Two shafts in line have to turn as one: the drive shaft that comes out of a sealed switch housing, and the main shaft of the hand-worked mechanism in front of it. Please design what joins them.

Measured forward from the housing's face, the drive shaft's hexagon runs from 8 to 17.5 mm and the main shaft's from 18 to 27.8. A shoulder ends each hexagon, at 8 and at 27.8. Both are 16.9 mm across flats with corners rounded to Ø19. On each, one flat lies 1 mm deeper, 7.45 mm from the axis, and the two deep flats are in line.

The mechanism must pull straight off without disturbing the gas seal, and must go back only one way round, as it carries the position indicator. The rotor snaps 60° either way, 8,000 times in its life. We estimate blows of up to 330 N·m, still to be tested. It works indoors. Yearly need: 2,000.

A plain sleeve with one hexagon right through it does the job. It slides onto both shafts, so the mechanism comes off with a straight pull, and a single broach cuts both sockets in line.

The hexagon is 17 mm across flats, 0.1 mm over the shafts. One flat lies 7.5 mm from the axis. Turned to any other position, a shaft's ordinary flat at 8.45 mm meets it and won't enter.

The length of 19.4 mm fits between the shoulders, 19.8 mm apart, so they keep the sleeve in place without a clip. It covers 9.3 mm of the drive shaft's hexagon and 9.6 of the main shaft's. An outside diameter of 30 mm leaves 5.2 mm of wall at the hexagon's corners, where the flanks try to split it.

The flanks take the blows, so the material is 42CrMo4, turned, broached, then hardened and tempered to 42 HRC. It is zinc plated against rust and baked afterwards, because hydrogen from plating can crack steel this hard.

The part in build123d (millimetres):

```python
"""Coupling. z = 0 is its end toward the housing, 8.2 in front of the housing's face when it lies midway between the shoulders; z points forward."""

from build123d import *

DRIVE_HEX = 17
MASTER_FLAT = 1  # one flat of each drive hexagon lies so much deeper, so that rotor and indicator couple one way only
COUPLING_D = 30
COUPLING_L = 19.4


def drive_hexagon(flats):
    """A hexagon with its master flat toward +y."""
    with BuildSketch() as flat:
        RegularPolygon(flats / 2, 6, major_radius=False)
        with Locations((0, flats / 2 - MASTER_FLAT)):
            Rectangle(flats, flats, align=(Align.CENTER, Align.MIN), mode=Mode.SUBTRACT)
    return flat.sketch


def rims(body, diameter):
    """A turned body's edges of that diameter, from its lower end upward."""
    return body.edges().filter_by(GeomType.CIRCLE).filter_by(lambda edge: abs(2 * edge.radius - diameter) < 0.001).sort_by(Axis.Z)


with BuildPart() as coupling:
    with BuildSketch():
        Circle(COUPLING_D / 2)
        add(drive_hexagon(DRIVE_HEX), mode=Mode.SUBTRACT)
    extrude(amount=COUPLING_L)
    chamfer(rims(coupling, COUPLING_D), 0.5)

result = coupling.part
```
